In a robot's joint drive, three planets each carry two gears on one shaft. This part is the shaft with the smaller gear. Heights are from the drive's output face.

- It rolls in a fixed ring of 66 teeth, module 1, 25° pressure angle, shift 0.2. The centre radius is 27 mm, so 12 teeth are needed. The ring's teeth run from 12.3 to 23.7 mm.
- Two needle bearings for an 8 mm shaft hold it, at 4 to 12 mm and 24 to 32 mm. The front hole ends at 3.2 mm.
- A separate larger wheel, 5.5 mm wide, starts at 32.3 mm. It has 66 or 72 teeth, and both gears must always come together in the same phase. A wall stands at 38.4 mm.
- Peak: 3.5 kN at the teeth, and 21 N m passed between the two gears.
- Greased, with shock loads. 2,700 a year.

The needles run directly on this shaft and the teeth see 3.5 kN, so it is 16MnCr5, case-hardened. Gear and shaft are one piece. The tooth roots lie at 9.9 mm diameter, above the 8 mm journals, so the hob runs out freely at both ends. The teeth are 11.4 mm wide, the full width of the ring. Only the journals are ground.

A 6.8 mm hexagon, 5.5 mm long, carries the larger wheel. It passes the 21 N m by shape at about 355 MPa of shear (21,000 / (0.188 × 6.8³)). It also times the gears: 12, 66 and 72 all divide by six, so the phase is the same in any of the six positions. A key would give one position only, and would weaken so thin a shaft.

The hexagon's corners lie inside the journal diameter. That leaves a shoulder at 32.3 mm for the wheel to press against, and lets the rear bearing pass.

The part in CadQuery (millimetres):

```python
"""Large planet pinion. The small step of a planet, cut on its shaft. The wheel is pressed on a hexagon, up to its shoulder; in all six places their teeth are in time."""

import math
import cadquery as cq

LIP = 3
END_PLAY = 0.3
PINION_TEETH = 12
PRESSURE_ANGLE = 25
SHIFT = 0.2

# Bearings are bore, outside, width.
roller = (70, 86, 8)
needle = (8, 12, 8)
hexagon = 6.8
module = 1
pinion_room = 12
wheel_face = 5.5
gap = 0.3

roller_end = LIP + roller[2]
flange_end = roller_end + 1
plate_z = flange_end + pinion_room
plate_end = plate_z + needle[2]
wheel_z = plate_end + gap


def polar(r, angle):
    return r * math.cos(math.radians(angle)), r * math.sin(math.radians(angle))


def backlash(module):
    """Taken off every tooth; it also covers what the quench distorts, as the teeth are not ground"""
    return round(max(0.06 * module, 0.04), 3)


def tooth_flank(module, teeth, shift):
    """Radius and half angle from root to tip of an involute tooth."""
    pressure, pitch_r = math.radians(PRESSURE_ANGLE), module * teeth / 2
    base, involute = pitch_r * math.cos(pressure), lambda a: math.tan(a) - a
    root, tip = (pitch_r + module * (shift + k) for k in (-1.25, 1))
    thickness = module * (math.pi / 2 + 2 * shift * math.tan(pressure)) - backlash(module)
    radii = [root, base, base + 0.45 * (tip - base), tip]
    return [(r, math.degrees(thickness / 2 / pitch_r + involute(pressure) - involute(math.acos(min(base / r, 1))))) for r in radii]


def gear(module, teeth, shift, z, width):
    flank, step = tooth_flank(module, teeth, shift), 360 / teeth
    profile = cq.Workplane("XY", origin=(0, 0, z))
    for k in range(teeth):
        rising, falling = ([polar(r, k * step + way * half) for r, half in flank] for way in (-1, 1))
        profile = profile.lineTo(*rising[0]) if k else profile.moveTo(*rising[0])
        profile = (
            profile.lineTo(*rising[1])
            .threePointArc(rising[2], rising[3])
            .lineTo(*falling[3])
            .threePointArc(falling[2], falling[1])
            .lineTo(*falling[0])
        )
    return profile.close().extrude(width)


journal, start = needle[0] - 0.01, flange_end - needle[2]
end = wheel_z + wheel_face

shaft = (
    cq.Workplane("XY", origin=(0, 0, start))
    .circle(journal / 2)
    .extrude(wheel_z - start)
    .faces("<Z")
    .chamfer(0.3)
)
teeth = gear(module, PINION_TEETH, SHIFT, flange_end + END_PLAY, pinion_room - 2 * END_PLAY)
seat = (
    cq.Workplane("XY", origin=(0, 0, wheel_z))
    .polygon(6, hexagon / math.cos(math.radians(30)))
    .extrude(wheel_face)
)
lead_in = (
    cq.Workplane("XZ")
    .polyline([(hexagon / 2 - 0.2, end), (hexagon / 2 + 0.8, end - 1), (hexagon / 2 + 0.8, end)])
    .close()
    .revolve(360, (0, 0, 0), (0, 1, 0))
)

result = shaft.union(teeth).union(seat).cut(lead_in)
```
